- Joins an off-centre push rod to the sleeve that strips tips off a pipette. Datum: the sleeve's top rim and axis, at rest.
- Sleeve: 22.2 mm outside; bore 19.1 mm down to 5.5 mm below the rim, then opening to 20.1 mm. It must click on at any angle and come off with a pull of 10 to 20 N. Its lower end is steadied by the pipette's cone.
- Rod: 3 mm, axis 10.5 mm ahead, end 1.5 mm above the datum. A clip, 6 mm across and 0.6 mm thick, sits on it at height 4 and goes in from the front.
- A fixed tube, up to 14.5 mm across, passes through the middle.
- Stop above: a fixed face at height 7.5 round the rod.
- Below, a fixed rim at −14.3; the collar travels 5.5 mm down.
- Push 40 N. Yearly need: 20,000.

The sleeve's latch has to flex at every cleaning, so the collar is acetal, moulded with slides for the barbs and the clip's window.

**Latch.** Two arms 4.4 mm wide are cut free in a skirt that fits the sleeve's bore. Their barbs reach 0.4 mm under the sleeve's band, which runs all round, so any angle will do. Passing it strains the arms by about 1.5 × 1.3 × 0.4 / 6.15² = 2 %. The skirt ends at −8.3, 0.5 mm above the fixed rim when fully pressed.

**Push.** A ring 1.5 mm thick bears on the sleeve's rim. The rod stands on a floor of the same thickness, so thrust goes straight through.

**Lift.** The post round the rod rises to the stop face at 7.5 mm. The clip's window cuts right through it, so two cheeks bridge the gap. They carry the pull when the sleeve is taken off: 20 N on about 4 mm² is 5 MPa.

CAD program (build123d, mm):

```python
"""Ejector collar. The datum, the sleeve's top rim at rest, lies at Z = 100.5; the front is toward -Y."""

from build123d import *

CUT, CLIP = Mode.SUBTRACT, Mode.INTERSECT
UP = (Align.CENTER, Align.CENTER, Align.MIN)
DRAFT = 0.6
BARB = 0.4
THREAD_D = 14
ROD_D = 3
ROD_Y = -10.5
ROD_Z = 102
COLLAR_CLIP_Z = 104.5
CLIP_OUT = 6
CLIP_T = 0.6
CLIP_WINDOW = (COLLAR_CLIP_Z - 0.5, COLLAR_CLIP_Z + CLIP_T + 0.05)
SLEEVE_TOP = 100.5
SLEEVE_R = 11.1
LATCH_Z, LATCH_W, COLLAR_TOP, SPIGOT_R = 95.2, 4.4, 108, 9.45


def spin(*profile, mode=Mode.ADD):
    """Revolves an outline of (r, z) about Z."""
    return revolve(Face(Wire.make_polygon([(r, 0, z) for r, z in profile])), Axis.Z, mode=mode)


r, low, deck = SPIGOT_R, LATCH_Z - 3, SLEEVE_TOP + 1.5
with BuildPart() as barbs:
    spin((r - 0.5, low), (r - 0.1, low), (r + BARB + 0.1, LATCH_Z - 1), (r + BARB + 0.1, LATCH_Z - 0.7), (r - 0.15, LATCH_Z), (r - 0.5, LATCH_Z))
    Box(30, LATCH_W - 0.4, 2 * SLEEVE_TOP, mode=CLIP)
with BuildPart() as collar:
    spin((r - 0.9, low), (r - 0.1, low), (r, SLEEVE_TOP), (r - 1.3, SLEEVE_TOP))
    with BuildSketch(Plane.XY.offset(SLEEVE_TOP)):
        with GridLocations(0, LATCH_W + 1.2, 1, 2):
            Rectangle(30, 1.2)
    extrude(amount=-10, taper=-DRAFT, mode=CUT)
    add(barbs)
    spin((THREAD_D / 2 + 0.55, SLEEVE_TOP), (SLEEVE_R - 0.1, SLEEVE_TOP), (SLEEVE_R - 0.1, deck), (THREAD_D / 2 + 0.55, deck))
    with Locations((0, ROD_Y, SLEEVE_TOP)):
        Cone(2.7, 2.6, COLLAR_TOP - SLEEVE_TOP, align=UP)
    with BuildSketch(Plane.XY.offset(SLEEVE_TOP)):  # cheeks bridge the window of the rod's clip
        with Locations((0, ROD_Y + 0.5)):
            Rectangle(CLIP_OUT + 3.2, 1.6)
    extrude(amount=COLLAR_TOP - SLEEVE_TOP - 0.5, taper=DRAFT)
    with Locations((0, ROD_Y, CLIP_WINDOW[0])):
        Box(CLIP_OUT + 0.4, CLIP_OUT, CLIP_WINDOW[1] - CLIP_WINDOW[0], align=UP, mode=CUT)
    with Locations((0, ROD_Y, ROD_Z)):
        Cylinder(ROD_D / 2 + 0.04, 10, align=UP, mode=CUT)

result = collar.part
```
